The last gear before a robot's wrist reducer is yours. It sits on the reducer's input shaft and is driven by an idler with 48 teeth of module 2.5 and 20°, 130 mm away.

Take the shaft's shoulder as zero. The shoulder is 25.9 mm across. The journal beyond it is 23.95 mm, and a circlip groove begins at 20 mm. A key of 8 × 7 × 18 mm stands 3 mm proud of the shaft, with its middle at 10 mm. The reducer's end face lies 2 mm behind zero. The idler's teeth run from 1 to 18 mm, and a cover lies at 26.8 mm.

The wheel hides the reducer's inner screws, so it goes on after them, when nothing can back up the shaft against a press. Peak torque is 75 N·m, at up to 1,500 rpm in oil. Backlash should be near 0.16 mm. Quantity: 400 a year.

The centre distance sets the teeth: 2 × 130 / 2.5 − 48 = 56. I hob them in 16MnCr5, case-harden the wheel and grind the bore. At 75 N·m the tooth force is 75 / 0.07 = 1,070 N, a light load; hard flanks are there to keep the backlash from growing.

The teeth run from 2 to 20 mm, so 16 mm mesh with the idler. A 50 mm boss, 2 mm high, meets the shaft's shoulder and lifts the disc 4 mm clear of the reducer. The bore's chamfer at that end is only 0.3 mm: it opens the bore to 24.6 mm, which leaves a ring (25.9 − 24.6) / 2 = 0.65 mm wide to rest on. With 0.8 mm, as at the other end, the ring would be 0.15 mm wide, and normal tolerances can use that up. The wheel ends where the groove begins, so a circlip holds it.

A press fit is ruled out, so the 24 mm bore slides on with 0.05 mm of play, filled with retaining compound. The key drives. At peak its flank sees 75 / 0.012 / (10 × 3) = 208 MPa, which is high for a key, and the compound has to take a share.

The part in build123d (millimetres):

```python
"""Axis 5 wheel. z is the distance from the wrist's middle plane: the shaft's shoulder, zero in the brief, lies at z = 158."""

import math
from dataclasses import dataclass
from build123d import *

LEAD = 0.8  # lead-in chamfer of seats
X, Y, Z = Vector(1, 0, 0), Vector(0, 1, 0), Vector(0, 0, 1)
ACROSS = {"x": lambda u, v, w: Vector(w, u, v), "y": lambda u, v, w: Vector(u, w, v), "z": lambda u, v, w: Vector(u, v, w)}


def facing(at, out):
    """The plane through a point whose normal is out."""
    return Plane(Vector(at), x_dir=Y if abs(out.X) > 0.99 else X - out * out.X, z_dir=out)


def polar(r, angle, centre=(0, 0)):
    return centre[0] + r * math.cos(math.radians(angle)), centre[1] + r * math.sin(math.radians(angle))


def points(axis, w, spots):
    return [ACROSS[axis](u, v, w) for u, v in spots]


def wire_of(arcs, axis, w, curve=Edge.make_three_point_arc, closed=True):
    """Arcs (start, middle, end) joined by straight lines; a corner is an arc of one point."""
    edges = []
    for arc, after in zip(arcs, [*arcs[1:], arcs[0] if closed else arcs[-1][2:]]):
        start, middle, end, following = points(axis, w, [*arc[:3], after[0]])
        if (end - start).length > 1e-6:
            edges.append(curve(start, middle, end))
        if (following - end).length > 1e-6:
            edges.append(Edge.make_line(end, following))
    return Wire(edges)


def corner_arcs(corners):
    """A polygon of corners (u, v) or (u, v, radius), as arcs (start, middle, end, r); r is negative where it turns right."""
    arcs = []
    for k, corner in enumerate(corners):
        here, r = Vector(*corner[:2]), corner[2] if len(corner) > 2 else 0
        back, on = ((Vector(*corners[j][:2]) - here).normalized() for j in (k - 1, (k + 1) % len(corners)))
        half = math.radians(back.get_angle(on)) / 2
        spots = (here + back * (r / math.tan(half)), here + (back + on).normalized() * (r / math.sin(half) - r), here + on * (r / math.tan(half))) if r else (here,) * 3
        arcs.append((*((p.X, p.Y) for p in spots), math.copysign(r, on.cross(back).Z)))
    return arcs


def turned(axis, profile, centre=(0, 0)):
    """A profile of corners (r, w) or (r, w, radius), revolved about an axis through centre."""
    body = Solid.revolve(Face(wire_of(corner_arcs(profile), "y", 0)), 360, Axis.Z)
    return body.transform_shape(facing(ACROSS[axis](*centre, 0), ACROSS[axis](0, 0, 1)).reverse_transform)


def tube(outside, inside, low, high):
    return turned("z", [(inside / 2, low), (outside / 2, low), (outside / 2, high), (inside / 2, high)])


def cutters(features):
    return [solid for feature in features for solid in feature.solids()]


@dataclass(frozen=True)
class Gear:
    """A spur gear. Its teeth are thinned by half the backlash of its mesh."""
    module: float
    teeth: int
    shift: float = 0
    angle: float = 20
    backlash: float = 0.16


WHEEL_5 = Gear(2.5, 56)
SMALLEST_BORED = 20  # narrower holes are only drilled


@dataclass(frozen=True)
class Turned:
    """A round piece along z from start: steps (diameter, up to z) outside and in its bore. Threads are (diameter, pitch, male, from, to)."""
    start: float
    outside: list
    bore: list = ()
    threads: list = ()
    gear: Gear = None  # on the largest step
    cuts: list = ()  # holes and key seats
    keyway: tuple = None  # the key that its bore takes
    circlip: tuple = None  # a groove near its upper end: (diameter, from, to, inside)
    foot: float = LEAD  # chamfer at the lower end of its bore

    @property
    def end(self):
        return self.outside[-1][1]

    def steps(self, inside=False):
        """(diameter, from, to) of each step."""
        steps = (self.bore or [(0, self.end)]) if inside else self.outside
        return [(d, z0, z1) for (d, z1), z0 in zip(steps, [self.start, *(z for _, z in steps)])]

    def contour(self, inside=False):
        """Corners (r, z) along rising z; corners that stand out by 2 or more are chamfered."""
        steps, way, corners = self.steps(inside), -1 if inside else 1, []
        for k, (d, z0, z1) in enumerate(steps):
            plain = d < SMALLEST_BORED if inside else self.gear and d == tip(self.gear)
            low, high = (not plain and (j not in range(len(steps)) or way * (d - steps[j][0]) >= 4) for j in (k - 1, k + 1))
            ramp = k and 0 < d - steps[k - 1][0] < 0.1  # from a sliding to a tight seat
            lead = self.foot if inside and k == 0 else LEAD
            corners += [(d / 2 - way * lead, z0), (d / 2, z0 + lead)] if low else [(d / 2, z0 + 2 * ramp)]
            corners += [(d / 2, z1 - LEAD), (d / 2 - way * LEAD, z1)] if high else [(d / 2, z1)]
        return corners


KEY_5 = (8, 7, 18, 4)


def tip(gear):
    return round(gear.module * (gear.teeth + 2 + 2 * gear.shift), 2)


def keyway_top(key, d):
    return d / 2 + key[1] - key[3] + 0.3


def toothed(gear):
    """The outline of a gear with a tooth on +x: involute flanks, rounded into the root. A close mesh has two arcs to a flank."""
    module, teeth, angle = gear.module, gear.teeth, math.radians(gear.angle)
    pitch_r, tip_r = module * teeth / 2, tip(gear) / 2
    base_r, root_r = pitch_r * math.cos(angle), tip_r - 2.25 * module
    thick = module * (math.pi / 2 + 2 * gear.shift * math.tan(angle)) - gear.backlash / 2
    involute = lambda r: math.tan(a := math.acos(min(base_r / r, 1))) - a
    half = lambda r: math.degrees(thick / 2 / pitch_r + involute(pitch_r) - involute(r))
    fillet = (0.26 + 3.6 / teeth) * module * (1 - max(gear.shift, 0))
    low, step = max(root_r + fillet, base_r), 360 / teeth
    flank = [(r := low + (tip_r - low) * share, half(r)) for share in ((0, 0.16, 0.38, 0.68, 1) if gear.backlash < 0.1 else (0, 0.5, 1))]
    root = (root_r, min(half(low) + math.degrees(fillet / root_r), step / 2 - 0.02))
    rounding = (root_r + fillet / 3, half(low) + math.degrees(0.3 * fillet / root_r))
    arcs = []
    for k in range(teeth):
        rising, falling = ([polar(r, k * step + side * a) for r, a in (root, rounding, *flank)] for side in (-1, 1))
        tooth = [*rising, polar(tip_r, k * step), *falling[::-1]]
        arcs += [tooth[j:j + 3] for j in range(0, len(tooth) - 1, 2)]
    return Face(wire_of(arcs, "z", 0))


SEAT_D = {"A": 32, "B": 45, "4": 105, "5": 24}
TRAIN = (160, 176)
AXIS_5_WHEEL = Turned(TRAIN[0] - 2, [(50, TRAIN[0]), (tip(WHEEL_5), TRAIN[1] + 2)], [(SEAT_D["5"], TRAIN[1] + 2)], gear=WHEEL_5, keyway=KEY_5, foot=0.3)  # a small chamfer, since the boss rests on a shoulder of 25.9


def way(place, direction):
    return (place * Pos(direction)).position - place.position


sizes = AXIS_5_WHEEL

rim = sizes.gear and tip(sizes.gear) / 2
with BuildPart() as piece:
    add(turned("z", [*((r - 2.4 * sizes.gear.module if r == rim else r, z) for r, z in sizes.contour()), *sizes.contour(inside=True)[::-1]]))
    if sizes.keyway:
        with Locations((0, 0, sizes.start)):
            Box(keyway_top(sizes.keyway, sizes.bore[0][0]), sizes.keyway[0], sizes.end - sizes.start, align=(Align.MIN, Align.CENTER, Align.MIN), mode=Mode.SUBTRACT)
    if sizes.circlip:
        d, low, high, inside = sizes.circlip
        add(tube(d, 0, low, high) if inside else tube(d + 4, d, low, high), mode=Mode.SUBTRACT)
    if sizes.cuts:
        add(cutters(sizes.cuts), mode=Mode.SUBTRACT)
    if sizes.gear:
        _, low, high = max(sizes.steps())
        teeth = Face(toothed(sizes.gear).outer_wire(), [Wire.make_circle(rim - 2.4 * sizes.gear.module)])
        add(Solid.extrude(teeth, Z * (high - low)).moved(Pos(0, 0, low)))

result = piece.part
```
